- Job: tie a castor's bridge, a post and the floor of a factory vehicle into one stiff corner.
- Datum: top of the floor plate, on the castor's centreline; x along the vehicle, z up.
- Post: steel, 30 mm square with 4 mm corner radii, from x = −108 to −78, 190 mm high.
- Bridge: a U of 5 mm steel. Its legs stand at x = ±73 to ±78, its top lies at z = 63 to 68, with 5 mm inside bends.
- The inner faces of post and bridge lie in one upright plane, on which the rib goes. Behind it 15 mm are free.
- Load: 1,000 N upward at the castor, 80 mm outside that plane.
- Left and right corners mirror each other. Number: 400 a year.

All three neighbours share one plane, so a flat plate can join them. It is laser-cut from 3 mm S235 and needs no bend; turned over, the same piece fits the mirrored corners.

Its edges are set by the welds. At the far leg and along the bridge's top it ends in the middle of their 5 mm thickness, which leaves 2.5 mm of bare edge for a fillet. The corner between has a 7.5 mm radius and so follows the middle of the bend. On the post it stops 8 mm short of the far face, on the flat and clear of the rounded corner.

On the post the rib climbs to 110 mm, well above the bridge, so that the castor's moment enters the tube over a longer weld. A slope leads down from there to the bridge.

Three 36 mm holes take out 72 g and leave strips of almost 15 mm above and below.

The part in build123d (millimetres):

```python
"""Chassis rib, drawn flat: x as in the brief, y up from the floor plate; z = 0 is the middle of its thickness."""

from build123d import *

BASE_LOW = 30
SKIN = 2  # sheet of the vehicle's covers, which reaches under the floor plate
FLOOR_T = 5
FLOOR_LOW = BASE_LOW + SKIN
FLOOR_TOP = FLOOR_LOW + FLOOR_T
CASTOR_X = 280
CASTOR_H = 100
BRIDGE_T = 5
BRIDGE_SPAN = 146
POST_SIDE = 30
POST_R = 4
POST_X = CASTOR_X - BRIDGE_SPAN / 2 - BRIDGE_T - POST_SIDE / 2
WEB_T, WEB_H, WEB_KNEE, WEB_HOLE, WEB_HOLE_XS = 3, 110, 70, 36, (-42, 0, 42)  # the rib from each post along its bridge


def circles(d, points):
    """Holes in a sketch."""
    with Locations(*[tuple(p[:2]) for p in points]):
        Circle(d / 2, mode=Mode.SUBTRACT)


def outline(points):
    with BuildSketch() as shape:
        with BuildLine():
            Polyline(*points, close=True)
        make_face()
    return shape.sketch if shape.face().normal_at().Z > 0 else Sketch([-shape.face()])


post, end, top = POST_X - CASTOR_X, (BRIDGE_SPAN + BRIDGE_T) / 2, CASTOR_H + BRIDGE_T / 2 - FLOOR_TOP
back, face = post - POST_SIDE / 2 + 2 * POST_R, post + POST_SIDE / 2
with BuildPart() as rib:
    with BuildSketch() as flat:
        add(outline([(back, 0), (end, 0), (end, top), (post + WEB_KNEE, top), (face, WEB_H), (back, WEB_H)]))
        fillet(flat.vertices().sort_by_distance((end, top))[0], 1.5 * BRIDGE_T)
        circles(WEB_HOLE, [(x, top / 2) for x in WEB_HOLE_XS])
    extrude(amount=WEB_T / 2, both=True)

result = rib.part
```
